- Guides the left edge, seen from outside, of a painted steel stop plate that rises 60 mm to hold a box.
- Datum: the plate's lower edge when down, its left edge, and the flat inner face of the post. The post stands on the plate's outer side, so "front" here means the inner side, away from the post.
- The plate is 6.35 mm thick and 100 mm wide. Its outer face runs 7.2 mm in front of the post.
- The post has M6 threads 11 mm outside the plate's edge, at heights 75 and 163 mm.
- A flat backing face runs from 53 to 213 mm. The guide must stay within that.
- A box pushes the raised plate toward the post with 460 N at 342 mm height. A like guide shares this at the other edge.
- Runs dry at 30 mm/s, a few hundred strokes a day.
- 240 a year.

The raised plate is a lever, so the guide has to be long and to hold the plate's tail. It spans 60 to 210 mm: its lower end is level with the tail when the plate is up, and the full 150 mm stays in use. At its top end this guide then takes about 430 N, pressed straight through to the backing face. At the bottom about 200 N pulls on the front lip, which is 9 mm thick for that reason.

Acetal runs dry on paint. The section, 26 x 23 mm, is sawn from a grooved profile, so only the holes are left to drill.

The groove is 7.35 mm wide, 0.5 mm clear on each face, and 6.5 mm deep, so it laps the plate's edge by 6 mm. The two 7.5 mm holes let the guide be shifted on its M6 screws until the plate runs freely.

The model, in CadQuery:

```python
"""Left gate slide. The gate is the stop plate.

z = 0 is the slide's lower end, 60 mm above the plate's lower edge when down. y = 0 is the post's face, with y away from the post.
The plate's left edge lies at x = -6. SLIDE_Z and SLIDE_SCREW_Z are heights from the floor, 385 mm below the plate's lower edge when down.
"""

import cadquery as cq

HEAVY_T = 6.35
TUBE_SLIM = 25.4
LOOSE = {4: 5.2, 6: 7.5}  # clearance holes by thread, where the threads stand in a weldment
TABLE_Y = 370
GATE_W = 100
GATE_T = HEAVY_T
POST_Y = TABLE_Y - TUBE_SLIM
GATE_Y = POST_Y - 7.2  # the gate's outer face
SLIDE_W, SLIDE_H, SLIDE_Z, SLIDE_LAP, SLIDE_PLAY = 26, 23, (445, 595), 6, 0.5
SLIDE_SCREW_X, SLIDE_SCREW_Z = 61, (460, 548)

SLIDE_GROOVE = (POST_Y - GATE_Y - SLIDE_PLAY, POST_Y - GATE_Y + GATE_T + SLIDE_PLAY)
SLIDE_SECTION = [(0, 0), (SLIDE_W, 0), (SLIDE_W, SLIDE_H), (0, SLIDE_H), (0, SLIDE_GROOVE[1]), (SLIDE_LAP + SLIDE_PLAY, SLIDE_GROOVE[1]), (SLIDE_LAP + SLIDE_PLAY, SLIDE_GROOVE[0]), (0, SLIDE_GROOVE[0])]
hand = -1

slide = (
    cq.Workplane("XY")
    .polyline([(hand * x, y) for x, y in SLIDE_SECTION])
    .close()
    .extrude(SLIDE_Z[1] - SLIDE_Z[0])
)
holes = [(hand * (SLIDE_SCREW_X - GATE_W / 2 + SLIDE_LAP), z - SLIDE_Z[0]) for z in SLIDE_SCREW_Z]
slide = slide.cut(
    cq.Workplane("XZ").pushPoints(holes).circle(LOOSE[6] / 2).extrude(SLIDE_H, both=True)
)

result = slide
```
